This bolt joins two shear blades; it must stay fixed in the first and carry 590 N sideways from the second, which swings on it, while springs load it with 280 N lengthways. Counting from the first blade's outer face, it passes a 2.66 mm plate with a 6 mm hole, a 5.2 mm gap, a second 2.66 mm plate with a 6 mm hole that must turn freely, a 1.52 mm washer whose 6.06 mm hole has flats 5.22 mm apart and which must not rotate on the bolt, 2.04 mm of disc springs with a 5.2 mm bore, and a thin M5 nut 2.5 mm high. The outer end is seen and touched, the shears are kept in damp cupboards, and 50,000 bolts a year are needed.

I cold head it from stainless 420 with its flats, roll the M5 thread, harden it, then grind the two diameters that matter.

The seat is 6.03 mm, a 0.03 mm press in the first plate. That seat is short, so the 11.5 mm head helps: the springs draw it flat against the plate. Neither heading nor grinding can leave a sharp corner between seat and head, so the corner has a radius, of 0.2 mm at most. On a sharp-edged hole that radius would hold the head up to 0.2 mm off the plate, so I ask the first plate's designer for a 0.3 mm chamfer on the hole's outer edge. That clears the radius, and leaves 2.66 - 0.3 - 0.4 = 1.96 mm of full seat in the hole, past the bolt's own 0.4 mm lead-in. The head's top is a plain dome, 2.5 mm high with a rounded rim.

The journal is 5.94 mm, leaving 0.06 mm of play in the second plate, and bears 590 / (5.94 x 2.66) = 37 MPa. It ends 0.22 mm below the washer's outer face, clear of the springs.

Two flats, 5.1 mm apart, start 0.5 mm inside the second plate, so the washer is keyed from its underside up. They face along the blade, away from the sideways load, and clear the 5 mm thread. At 17.2 mm long, the bolt stands 0.6 mm out of the nut.

The model, in CadQuery:

```python
"""Pivot bolt."""

import math

import cadquery as cq

STRIP = 2.66  # stock thickness
GAP = 5.2  # between the two plates
MESH = STRIP + GAP / 2  # depth of the gap's middle below the first plate's outer face
PIVOT_D = 6
HEAD_D, HEAD_RIM, HEAD_H, HEAD_R = 11.5, 1.2, 2.5, 0.4
SEAT_D = PIVOT_D + 0.03  # ground, and pressed into the first plate
CORNER_R = 0.2  # between seat and head, at most; a 0.3 chamfer on the first plate's hole clears it
JOURNAL_D, JOURNAL_L = PIVOT_D - 0.06, 2 * MESH + 1.3  # runs through the second plate and into the washer
FLATS_AF, FLATS_FROM = 5.1, 2 * MESH - 0.5  # key the washer; they face along the blade, clear of the cutting load
THREAD_D = 5
BOLT_L = 17.2
LEAD_IN = 0.4

dome_h = HEAD_H - HEAD_RIM
dome_r = ((HEAD_D / 2) ** 2 + dome_h**2) / (2 * dome_h)
dome_mid = (HEAD_D / 4, HEAD_H - dome_r + math.sqrt(dome_r**2 - (HEAD_D / 4) ** 2))

bolt = (
    cq.Workplane("XZ")
    .polyline([
        (HEAD_D / 2, HEAD_RIM), (HEAD_D / 2, 0), (SEAT_D / 2, 0), (SEAT_D / 2, LEAD_IN - STRIP),
        (JOURNAL_D / 2, -STRIP), (JOURNAL_D / 2, LEAD_IN - JOURNAL_L), (THREAD_D / 2, -JOURNAL_L),
        (THREAD_D / 2, LEAD_IN - BOLT_L), (THREAD_D / 2 - LEAD_IN, -BOLT_L), (0, -BOLT_L), (0, HEAD_H),
    ])
    .threePointArc(dome_mid, (HEAD_D / 2, HEAD_RIM))
    .close()
    .revolve(360, (0, 0), (0, 1))
    .edges()
    .filter(lambda e: e.geomType() == "CIRCLE" and abs(e.radius() - HEAD_D / 2) < 1e-4)
    .fillet(HEAD_R)
    .edges()
    .filter(lambda e: e.geomType() == "CIRCLE" and abs(e.radius() - SEAT_D / 2) < 1e-4 and abs(e.Center().z) < 1e-4)
    .fillet(CORNER_R)
)

flats = (
    cq.Workplane("XY", origin=(0, 0, -FLATS_FROM))
    .rarray(FLATS_AF + PIVOT_D, 1, 2, 1)
    .rect(PIVOT_D, PIVOT_D)
    .extrude(-BOLT_L)
)

result = bolt.cut(flats)
```
